A hobby-type servo turns the robot's head through a pair of equal gears. This one sits on the servo; its partner, an aluminium gear 45 mm away, will be cut to whatever tooth you choose.

Measure upward from the servo horn's top face. The horn is 20 mm across, with four M3 threads 5 mm deep on a 14 mm circle. A 5.9 mm spigot stands 2 mm up in its centre. A fixed steel plate lies 12 mm up and must not be touched by the gear or its screws. Two posts stand 45 mm to either side, each 10 mm across.

The servo gives 1 N m in normal use and can stall at 2.9 against the neck's end stop. It runs in a closed chest beside a loudspeaker, so it should be quiet, and nobody will oil it.

Quiet running without oil points to acetal against the aluminium partner. Equal gears at 45 mm have a 45 mm pitch circle, and I choose 30 teeth of module 1.5.

At stall the tooth force is 2.9 / 0.0225 = 129 N. Over 8 mm of width that gives about 30 MPa at the root, which acetal survives. Module 1 would give about 40. Normal running is a third of the stall load.

The width follows from the room. A 3 mm M3 screw head on an 8 mm gear reaches 11 mm, 1 mm under the plate. M3 x 12 screws then engage 4 mm in the horn.

The 6 mm bore centres on the spigot, and four 3.4 mm holes take the screws, so the torque passes through the horn's face and not through a plastic spline. Over the tips the gear is 48 mm across, well clear of the posts. It is turned, reamed and hobbed from bar.

CAD program (build123d, mm):

```python
"""Servo gear."""

import math
from build123d import *

GEAR_MODULE = 1.5
GEAR_TEETH = 30
GEAR_W = 8
GEAR_BACKLASH = 0.12
HORN_PCD, PINION_BORE = 14, 6


def polar(radius, degrees):
    return radius * math.cos(math.radians(degrees)), radius * math.sin(math.radians(degrees))


def gear_outline():
    """Involute teeth of 20 degrees, one centred on +x."""
    pitch = GEAR_MODULE * GEAR_TEETH / 2
    base, tip, root = pitch * math.cos(math.radians(20)), pitch + GEAR_MODULE, pitch - 1.25 * GEAR_MODULE
    involute = lambda r: math.degrees(math.tan(math.acos(base / r)) - math.acos(base / r))
    half = lambda r: 90 / GEAR_TEETH - math.degrees(GEAR_BACKLASH / 2 / pitch) + involute(pitch) - involute(r)
    edges, step = [], 360 / GEAR_TEETH
    for a in (k * step for k in range(GEAR_TEETH)):
        for s in (-1, 1):
            edges.append(Edge.make_line(polar(root, a + s * half(base)), polar(base, a + s * half(base))))
            edges.append(Edge.make_three_point_arc(*(polar(r, a + s * half(r)) for r in (base, pitch, tip))))
        edges.append(Edge.make_three_point_arc(*(polar(tip, a + s * half(tip)) for s in (-1, 0, 1))))
        edges.append(Edge.make_three_point_arc(polar(root, a + half(base)), polar(root, a + step / 2), polar(root, a + step - half(base))))
    return Face(Wire(edges))


HORN_SCREWS = [polar(HORN_PCD / 2, 90 * k) for k in range(4)]

with BuildPart() as part:
    extrude(gear_outline(), amount=GEAR_W, dir=(0, 0, 1))
    Hole(PINION_BORE / 2)
    with Locations(*HORN_SCREWS):
        Hole(3.4 / 2)

result = part.part
```
